**Holder for an exercise bike's display**

- Datum: the front face and bottom edge of a steel block 44 mm wide and 24 mm high. x is forward, z is up.
- Block: two M6 threads in its front face, 10 mm either side of the middle, at z = 9 mm. Their button heads are 10.5 mm across.
- Behind that face, a foam-covered handlebar rises to within 2 mm of the face's plane.
- Display: its flat underside starts at x = 19, z = 34 mm and rises forward at 29 degrees. Two 4.2 mm tapping screws enter it from below on the centre line, 45 and 95 mm from that start.
- A rider may lean on the display with 150 N, square to it, at the farther screw.
- Sweat drips on it.
- 4,000 a year.

One strip bent once can join an upright face to a sloping one, so the bracket is laser-cut sheet, 44 mm wide like the block. Its upper leg is 130 mm long and supports the display past the farther screw.

The weakest section is across the two M6 holes, where 31 mm of width is left. There, 150 N gives 18.6 Nm, and 4 mm sheet sees about 226 MPa. S235 would be at its limit, so the steel is S355.

The short leg lies against the block and ends level with its bottom. The bend has an inner radius of 7.5 mm and starts about 2 mm above the screw heads, so they seat flat.

The M6 holes are 6.6 mm across and their edges are only about 4 mm from the bend, which would pull them out of round. They are therefore drilled after bending. The finish is powder coat, against sweat.

CAD program (FreeCAD, mm):

```python
"""Console bracket, in the bike's coordinates: the block's front face is at x = 756, its bottom edge at z = 930."""

import math
import FreeCAD as App
import Part
from FreeCAD import Vector

BLOCK_X = 652
BLOCK_L = 104
BLOCK_W = 44
BLOCK_Z = 930
CONSOLE_TILT = 29
TILT = math.radians(CONSOLE_TILT)
CONSOLE = App.Placement(Vector(775, 0, 964), App.Rotation(Vector(0, 1, 0), -CONSOLE_TILT))
MOUNT_SCREWS, MOUNT_Z, MOUNT_Y = (45, 95), 939, 10
BRACKET_W, BRACKET_T, BRACKET_R = BLOCK_W, 4, 7.5


def console_point(x, z=0):
    p = CONSOLE.multVec(Vector(x, 0, z))
    return (p.x, p.z)


def nearest_edge(shape, corner):
    p = Vector(corner[0], 0, corner[1])
    return min(shape.Edges, key=lambda e: e.CenterOfMass.distanceToPoint(p))


BRACKET_X = BLOCK_X + BLOCK_L
OUTER_CORNER = (BRACKET_X, CONSOLE.Base.z - (CONSOLE.Base.x - BRACKET_X) * math.tan(TILT))
INNER_CORNER = (
    BRACKET_X + BRACKET_T,
    OUTER_CORNER[1] + BRACKET_T * math.tan(TILT) - BRACKET_T / math.cos(TILT),
)

# Bent sheet: BRACKET_R is the inner radius
profile = [
    console_point(108),
    OUTER_CORNER,
    (BRACKET_X, BLOCK_Z),
    (BRACKET_X + BRACKET_T, BLOCK_Z),
    INNER_CORNER,
    console_point(108, -BRACKET_T),
]
points = [Vector(x, -BRACKET_W / 2, z) for x, z in profile]
bracket = Part.Face(Part.makePolygon(points + points[:1])).extrude(Vector(0, BRACKET_W, 0))
bracket = bracket.makeFillet(BRACKET_R, [nearest_edge(bracket, INNER_CORNER)])
bracket = bracket.makeFillet(BRACKET_R + BRACKET_T, [nearest_edge(bracket, OUTER_CORNER)])

# Screw holes to the block and to the console
holes = [
    Part.makeCylinder(3.3, 3 * BRACKET_T, Vector(BRACKET_X - 1.5 * BRACKET_T, y, MOUNT_Z), Vector(1, 0, 0))
    for y in (-MOUNT_Y, MOUNT_Y)
]
console_normal = CONSOLE.Rotation.multVec(Vector(0, 0, 1))
holes += [
    Part.makeCylinder(2.3, 3 * BRACKET_T, CONSOLE.multVec(Vector(x, 0, -1.5 * BRACKET_T)), console_normal)
    for x in MOUNT_SCREWS
]
bracket = bracket.cut(holes)

result = bracket
Part.show(result)
```
